- Turns a wire rope through 180 degrees in a hand hoist. Two per hoist, 1,000 a year.
- Rope: stainless, 4.76 mm, 7x19, pulled with 2.1 kN on each side. It can arrive up to 4.3 degrees out of the sheave's plane.
- Bearing: a pressed-in plain bush, 22.2 mm outside and 9.5 mm long, which runs on a fixed 19 mm bushing.
- The tighter of the two places is a slot 12 mm wide between flat plates, inside a channel 88.9 mm wide, with the sheave's axis on its centre line.
- A slack rope must not be able to drop between the rim and the channel's walls.
- Goes under fresh water at each launch, then stands loaded for weeks.

The channel and the rope settle the diameter. At 81 mm the rim runs 4 mm from each wall, and a 4.76 mm rope can't pass. The groove's root is 66.7 mm, 14 times the rope's diameter, and it lies 7 mm deep, so the whole rope sits below the rim.

The groove's bottom has a 2.6 mm radius, a little over the rope's 2.38, to support it without pinching. The flanks open at 20 degrees each, so a rope that comes in 4.3 degrees askew clears the rim's edge by about 0.6 mm. It still rubs lightly on one flank near the root, where its straight line would cut 0.1 mm into the metal. At 11 mm thick, the sheave has 0.5 mm each side in its slot, and the rims keep about 0.6 mm of land beside their chamfers.

I turn it from 304 stainless bar, which the rope's hard wires won't cut as they would aluminium. Bore and groove are cut in one set-up, so they run true to each other. The bush sees 4,200 / (19 × 9.5) = 23 MPa.

The model, in CadQuery:

```python
"""Sheave."""

from math import cos, radians, sin, tan
import cadquery as cq

IN = 25.4
EDGE = 0.5  # chamfer on turned pieces
SHEAVE_D, SHEAVE_ROOT, SHEAVE_T = 81, 66.7, 11  # the rim runs too near the channel's walls for a slack rope to pass
GROOVE_R, GROOVE_FLARE = 2.6, 20  # the rope comes in 4 degrees askew at the top of the lift, and clears the rim's edges
SHEAVE_BORE = 7 / 8 * IN

flare, middle = radians(GROOVE_FLARE), SHEAVE_ROOT / 2 + GROOVE_R
foot = (middle - GROOVE_R * sin(flare), GROOVE_R * cos(flare))
mouth = (SHEAVE_D / 2, foot[1] + (SHEAVE_D / 2 - foot[0]) * tan(flare))

groove = (
    cq.Workplane("XZ")
    .moveTo(foot[0], -foot[1])
    .lineTo(mouth[0], -mouth[1])
    .lineTo(*mouth)
    .lineTo(*foot)
    .threePointArc((SHEAVE_ROOT / 2, 0), (foot[0], -foot[1]))
    .close()
    .revolve(360, (0, 0), (0, 1))
)
sheave = (
    cq.Workplane("XY")
    .cylinder(SHEAVE_T, SHEAVE_D / 2)
    .edges("%CIRCLE")
    .chamfer(EDGE)
    .cut(groove)
    .faces(">Z")
    .workplane(origin=(0, 0, 0))
    .hole(SHEAVE_BORE)
)

result = sheave
```
